- An arm that holds one electric rotor out from the truss of a multirotor. All sixteen should be interchangeable.
- Datum: the face of a 25 mm square aluminium post, to which the arm's root is joined.
- Rotor axis: 557.5 mm out. A mounting plate of 72 mm diameter sits on the arm's top, centred there.
- Rotor: 222 N upward at full thrust. Ties near the tip take a share, which leaves about 71 N m at the root.
- Half of the arms also carry a battery tray on two level M6 bolts, 19.5 and 51.5 mm out, at mid-height. Each bolt runs in a 12 mm sleeve welded through the arm.
- Side ties are welded on near the rotor, and on eight of the sixteen arms also a brace from below.
- 48 a year.

Flat faces suit the motor plate, the ties and the post, so I choose square tube, 25 mm like the post. With a 1.5 mm wall its section modulus is 1,042 mm³, and 71 N m gives 68 MPa. A 1 mm wall would give 96 MPa, too close to the 110 MPa at which 6061 yields beside a weld.

The arm is 617.5 mm long and ends 60 mm beyond the rotor axis. That carries it under the whole 72 mm plate, with 24 mm to spare. Both ends are square cuts.

Two 12 mm cross holes take the sleeves for the tray bolts. They go through the side walls at mid-height, where bending stress is least, and cost only about 3% of the stiffness there. Every arm gets them, also where no tray hangs. One drilling jig then serves all, and any arm fits any place.

The part in build123d (millimetres):

```python
"""Rotor arm, along x. x = 0 is the middle of the multirotor; the post's face, the brief's datum, is at x = 412.5."""

import math
from typing import NamedTuple
from build123d import *

HALF = 400  # middle of the multirotor to the middle of the post, along x
ARM_END = 1030
BOX, BOX_RADIUS = 25, 1
TRUSS_BOX = (BOX, 1.5)
PITCH = {4: 0.7, 5: 0.8, 6: 1, 8: 1.25}
TRAY_BOLTS = (432, 464)
CRUSH_TUBE = (12, 2.5)  # welded through a box tube wherever a bolt clamps it
LOW = (Align.CENTER, Align.CENTER, Align.MIN)


def sin(degrees):
    return math.sin(math.radians(degrees))


def cos(degrees):
    return math.cos(math.radians(degrees))


class Bore(NamedTuple):
    """A drilled hole or a hole-saw notch."""

    at: tuple
    along: tuple
    d: float
    depth: float
    finish: str = "drill"


class Tube(NamedTuple):
    """A line of the cut list: stock along x, sawn at start and end, then bored."""

    size: tuple
    start: float
    end: float
    bores: tuple = ()
    mitres: tuple = (0, 0)
    square: bool = False


def cross_hole(x, size, d, finish="drill", z=0):
    return Bore((x, -size[0] / 2, z), (0, 1, 0), d, size[0] + d / 2, finish)


ROTOR_ARM = Tube(TRUSS_BOX, HALF + BOX / 2, ARM_END, tuple(cross_hole(x, TRUSS_BOX, CRUSH_TUBE[0]) for x in TRAY_BOLTS), square=True)  # all alike: the holes stay open where no tray hangs


def tap_drill_depth(bore):
    return bore.depth + 3 * PITCH[bore.d]


def cut_bores(bores):
    """Takes the bores out of the part that is being built."""
    for bore in bores:
        with Locations(Plane(bore.at, z_dir=bore.along)):
            Cylinder(bore.d / 2, bore.depth, align=LOW, mode=Mode.SUBTRACT)
            if bore.finish == "tap":
                Cylinder((bore.d - PITCH[bore.d]) / 2, tap_drill_depth(bore), align=LOW, mode=Mode.SUBTRACT)


tube = ROTOR_ARM

d, wall = tube.size
with BuildPart() as part:
    with BuildSketch(Plane.YZ.offset(tube.start - d)):
        if tube.square:
            RectangleRounded(d, d, BOX_RADIUS)
            Rectangle(d - 2 * wall, d - 2 * wall, mode=Mode.SUBTRACT)
        else:
            Circle(d / 2)
            if wall:
                Circle(d / 2 - wall, mode=Mode.SUBTRACT)
    extrude(amount=tube.end - tube.start + 2 * d)
    for x, mitre, keep in zip((tube.start, tube.end), tube.mitres, (Keep.TOP, Keep.BOTTOM)):
        split(bisect_by=Plane((x, 0, 0), z_dir=(cos(mitre), -sin(mitre), 0)), keep=keep)
    cut_bores(tube.bores)

result = part.part
```
